- Holds a round encoder board behind a small motor, at the right distance from a spinning magnet.
- Datum: the motor's rear face, on its axis; distances run away from the motor.
- Magnet: 6 mm across, from 0.5 to 2.5 mm.
- Board: 15.8 mm across, its near face at 4.5 mm. The angle sensor and other components are on that face.
- Two M1.6 × 8 screws go through the board into the motor, on opposite sides of an 11.4 mm circle.
- Two live motor terminals, 0.6 mm thick, run to the board on the same circle, each 45° either side of a line square to the screws' line.
- On assembly it passes through a steel tube of 16.2 mm bore.
- Dry, sealed space. 60 a year.

Live terminals pass through this part, close to a magnetic sensor, so it must insulate and be non-magnetic. Acetal does both, turns cleanly from rod and needs no mould at sixty a year.

It is 15.8 mm across, like the board, and 4.5 mm long, which sets the sensor's distance directly. An 8 mm bore leaves 1 mm round the magnet. On the motor side it is a closed ring, 2.3 mm thick, with two 1 mm holes that keep the terminals apart and off the motor's case.

On the board side it is milled away to two posts, 4 mm wide and 2.2 mm high, so the components have room between them. The screws pass through the posts in 1.8 mm holes, so they clamp the board against solid plastic and don't bend it.

The model, in CadQuery:

```python
"""Board carrier. Holds the encoder board off the magnet and insulates the motor's terminals; the board's parts lie between its two posts. z = 0 is the board's near face, and the motor's rear face is at z = 4.5."""

import math
import cadquery as cq

SMALL_HOLE = 1.8
BOARD_D = 15.8
BOARD_CIRCLE = 11.4
TERMINAL_ANGLE = 45
TERMINALS = [(BOARD_CIRCLE / 2 * math.cos(math.radians(TERMINAL_ANGLE)), side * BOARD_CIRCLE / 2 * math.sin(math.radians(TERMINAL_ANGLE))) for side in (1, -1)]
CARRIER_BORE, CARRIER_LONG, CARRIER_HOLE, POST_WIDE, POST_HIGH = 8, 4.5, 1, 4, 2.2

beside_posts = (
    cq.Workplane("XY")
    .rarray(POST_WIDE + BOARD_D, 1, 2, 1)
    .rect(BOARD_D, BOARD_D)
    .extrude(POST_HIGH)
)

result = (
    cq.Workplane("XY")
    .circle(BOARD_D / 2)
    .circle(CARRIER_BORE / 2)
    .extrude(CARRIER_LONG)
    .cut(beside_posts)
    .faces(">Z")
    .workplane(origin=(0, 0, 0))
    .pushPoints([(0, BOARD_CIRCLE / 2), (0, -BOARD_CIRCLE / 2)])
    .hole(SMALL_HOLE)
    .pushPoints(TERMINALS)
    .hole(CARRIER_HOLE)
)
```
